- Hangs the front wall of a wagon's cloth tub from two posts on the side bars.
- Datums: the wall's outer face (x = 0, forward positive), the middle plane (y = 0) and the wall's top edge (z = 0).
- Posts: 5 mm barrels along y, at x = 3.7 and z = −16.5, standing in from bar faces at y = ±191. The bars swing when the wagon folds, so the cloth must turn on the posts.
- Bought eyelets: 6.3 mm barrel, 13 mm flange 0.4 mm thick. A 17 x 26 x 2 mm webbing patch is available to back each one.
- The tub's corners are rounded by 16 mm and its sides lie at y = ±185.
- A leaning frame leg stands ahead of each post: its near face is at x = 15.2 at z = −26 and x = 12.9 at z = −52.
- Load: 40 N per post, when the wagon is lifted by the wall. 100,000 a year.

The posts lie outside the tub's corners, so the band runs along the top of the wall, passes each corner and turns forward flat against the bar's face. There it ends in a tab.

It is 1 mm fabric, 52 mm deep, die cut in one piece and sewn to the wall, so the pull from the posts enters the wall along a long seam.

One ply would tear at the eyelet. Each tab is folded back over the webbing patch, and the eyelet grips all three plies through a 6.5 mm hole. At 40 N the two fabric plies see 40/(6.3 x 2) = 3 MPa. The eyelet turns on the post, so folding does not twist the cloth.

The frame leg decides the tab's outline. Its fold reaches x = 14.7 over the top 26 mm, just clear of the leg. Below that the leg leans closer, and the tab is cut back to x = 11.7.

The model, in OpenSCAD:

```openscad
// Front band. x = 0 is the tub's middle and z = 0 lies under its bottom, so the wall's outer face is at x = 319 and its top edge at z = 226.5.

$fn = 96;

SIDES = [-1, 1]; // near and far; also front and rear
BAR = [20, 10, 0.8, 2.5]; // each box tube: width, depth, wall, corner radius
ARM = 197; // crossing to eye
RISE = 35; // slope when open
PIVOT_Z = 180; // height of the low pivots
PIVOT_X = 2 * ARM * cos(RISE);
TOP_Z = PIVOT_Z + 2 * ARM * sin(RISE);
FRONT_OUT = 201; // outer face of the front legs and of the inner bars
INNER_Y = FRONT_OUT - BAR[1] / 2;
IN = INNER_Y - BAR[1] / 2;
RAIL = [12, 12, 0.8, 1.5];
SLAT = [10, 10, 0.8, 1.2];
CLOTH = 1;
FOLD_R = 1.5;
TUB_X = 319;
TUB_Y = 185;
TUB_H = 229;
BAND_H = 52;
// each tab is folded back over a patch, and an eyelet grips the three plies
TAB_TURN = 310;
TAB_END = 10.5;
TAB_BACK = 8;
TAB_SHORT = 8;
TAB_HOLE = 6.5;
PATCH = [17, 26, 2];
EYELET = [5.5, 13, 0.4]; // the eyelet turns on its post's smooth barrel
TAB_T = 2 * CLOTH + PATCH[2];
TUB_Z = PIVOT_Z + RAIL[1] / 2 + SLAT[1];

function unit(v) = v / norm(v);
function left(direction) = [-direction.y, direction.x];
function reversed(list) = [for (i = [len(list) - 1 : -1 : 0]) list[i]];

// The arc at corner b, on the left face of the sheet.
function fold(a, b, c, radius, thickness) =
    let (
        u = unit(b - a),
        v = unit(c - b),
        turn = atan2(u.x * v.y - u.y * v.x, u * v),
        r = sign(turn) * radius,
        centre = b - u * radius * tan(abs(turn) / 2) + left(u) * r,
        start = atan2(u.y, u.x),
        steps = ceil($fn * abs(turn) / 360)
    )
    [for (i = [0 : steps])
        let (angle = start + turn * i / steps)
        centre + left([cos(angle), sin(angle)]) * (thickness / 2 - r)];

// The left face of the sheet, from end to end.
function face_line(line, radius, thickness) =
    let (n = len(line))
    [
        line[0] + left(unit(line[1] - line[0])) * thickness / 2,
        for (i = [1 : n - 2])
            each fold(line[i - 1], line[i], line[i + 1], radius, thickness),
        line[n - 1] + left(unit(line[n - 1] - line[n - 2])) * thickness / 2
    ];

// The section of a sheet that is folded along its middle line.
module band(points, radius, thickness) {
    // up one side of the sheet, then back along the other
    polygon(concat(
        face_line(points, radius, thickness),
        face_line(reversed(points), radius, thickness)
    ));
}

END_TOP = TUB_H - 2.5;

function band_line(face) =
    let (
        y = face - EYELET[2] - CLOTH / 2,
        back = y - TAB_T + CLOTH - 0.02,
        half = [
            [TUB_X + CLOTH / 2, TUB_Y - 8],
            [TAB_TURN, y],
            [PIVOT_X + TAB_END, y],
            [PIVOT_X + TAB_END, back],
            [PIVOT_X - TAB_BACK, back]
        ]
    )
    concat([for (p = reversed(half)) [p.x, -p.y]], half);

face = IN;

difference() {
    translate([0, 0, END_TOP - BAND_H])
        linear_extrude(height = BAND_H)
            band(band_line(face), FOLD_R, CLOTH);

    // clears the leaning hoop
    translate([PIVOT_X + TAB_SHORT, -face, END_TOP - PATCH[1] - BAND_H])
        cube([TAB_END, 2 * face, BAND_H]);

    for (s = SIDES)
        translate([PIVOT_X, s * face, TOP_Z - TUB_Z])
            rotate([90, 0, 0])
                cylinder(d = TAB_HOLE, h = 3 * TAB_T, center = true);
}
```
